Closes the rear end of a 32 mm air cylinder in an aluminium block. Depths are measured inward from the block's rear face.

- The bore opens through a cone, at 20° to the axis, into a 33 mm mouth, 5 mm deep.
- A 1.2 mm circlip holds the plug; its groove starts at depth 2.6.
- Seal: O-ring 29 x 1.5, against the bore.
- Pressure up to 10.3 bar, pushing outward with 828 N.
- The piston comes to depth 20.7 and may overrun by 0.7 mm. It must not touch.
- Air enters through a 3 mm hole whose near edge is at depth 20.5; keep it open.
- Waste as little air as possible behind the piston.
- A mechanic must be able to draw the plug out from the rear.
- 1,500 a year.

Turned from 6061-T6 bar and hard anodised, this plug has only to seal, not to centre anything. Its pilot is therefore 31.9 mm, an easy 0.1 under the bore.

A conical shoulder rests on the seat's cone and stops it going in too far. The circlip takes the 828 N outward, with 0.15 mm of end play so that it can snap into its groove. The O-ring groove is 29.6 mm across and squeezes the cord from 1.5 to 1.2 mm.

Past the pilot, a 28 mm neck runs on to depth 19. It fills about 5.4 cm³ that would otherwise be charged with air on every stroke, against 20 cm³ of useful volume. It ends 1.5 mm before the air hole and 1 mm short of the piston's furthest overrun.

A 1/4-20 thread in the outer face, 9.5 mm deep, takes a puller. It is blind, so it cannot leak.

The model, in FreeCAD:

```python
"""Rear plug."""

import math

import FreeCAD as App
import Part
from FreeCAD import Vector

UNC_1_4 = (6.35, 1.27, 5.1)  # 1/4-20 UNC-2B: diameter, pitch, drill
DRILL_POINT = 140
RUN_OUT = 3  # drilled beyond a blind thread
SINK = 0.3  # countersink beyond a thread's major diameter, a side
EDGE = 0.3  # broken edges
LEAD = 0.5  # lead-in of seats and spigots
BORE = 32  # H8, once it is hard anodised and polished
SEAT_D, SEAT_DEPTH, SEAT_CONE = 33, 5, 20  # the cone leads the O-ring into the bore, and stops the plug
RING_AT = 2.6
RING_T = 1.2
PLUG_D = BORE - 0.1
CAP_FLANGE_D = SEAT_D - 0.16
CAP_END_PLAY = 0.15
CAP_FACE = RING_AT + RING_T + CAP_END_PLAY
CAP_SHOULDER = 10.2
SQUEEZED = 1.2
CAP_GROOVE_AT = 7
CAP_GROOVE_W = 2
CAP_GROOVE_D = BORE - 2 * SQUEEZED
PLUG_END, PLUG_NECK_D, PULLER_DEPTH = 19, 28, 9.5  # rear plug and its 1/4-20 puller thread


def point_length(d):
    """Length of a drill's point."""
    return d / 2 / math.tan(math.radians(DRILL_POINT / 2))


def on_cone(d):
    """The corner (diameter, depth) at which a cap seat's cone has that diameter."""
    return d, SEAT_DEPTH + (SEAT_D - d) / 2 / math.tan(math.radians(SEAT_CONE))


def turned(outline):
    """A solid of revolution about z from (diameter, z) corners."""
    points = [Vector(d / 2, 0, z) for d, z in outline]
    profile = Part.Face(Part.makePolygon(points + points[:1]))
    return profile.revolve(Vector(0, 0, 0), Vector(0, 0, 1), 360)


def tapped_hole(thread, depth):
    """A countersunk tapped hole, from z = 0 downward."""
    d, pitch, drill = thread
    drilled = depth + RUN_OUT
    tip = drilled + point_length(drill)
    return turned([(0, 0), (d + 2 * SINK, 0), (d, -SINK), (d, -depth), (drill, -depth), (drill, -drilled), (0, -tip)])


def groove(solid, root_d, outer_d, start, width):
    """Cuts a square groove about z."""
    base = Vector(0, 0, start)
    ring = Part.makeCylinder(outer_d / 2, width, base).cut(Part.makeCylinder(root_d / 2, width, base))
    return solid.cut(ring)


def cap_outline(d, neck_d, end):
    """(diameter, z) corners of the plug's flange, seat cone, pilot and neck."""
    return [(CAP_FLANGE_D - 2 * EDGE, CAP_FACE), (CAP_FLANGE_D, CAP_FACE + EDGE), on_cone(CAP_FLANGE_D), on_cone(d),
            (d, CAP_SHOULDER - EDGE), (d - 2 * EDGE, CAP_SHOULDER), (neck_d, CAP_SHOULDER), (neck_d, end - LEAD), (neck_d - 2 * LEAD, end)]


plug = turned([(0, CAP_FACE), *cap_outline(PLUG_D, PLUG_NECK_D, PLUG_END), (0, PLUG_END)])
plug = groove(plug, CAP_GROOVE_D, SEAT_D, CAP_GROOVE_AT, CAP_GROOVE_W)
puller = tapped_hole(UNC_1_4, PULLER_DEPTH)
puller.Placement = App.Placement(Vector(0, 0, CAP_FACE), App.Rotation(Vector(1, 0, 0), 180))
plug = plug.cut(puller)

result = plug
Part.show(result)
```
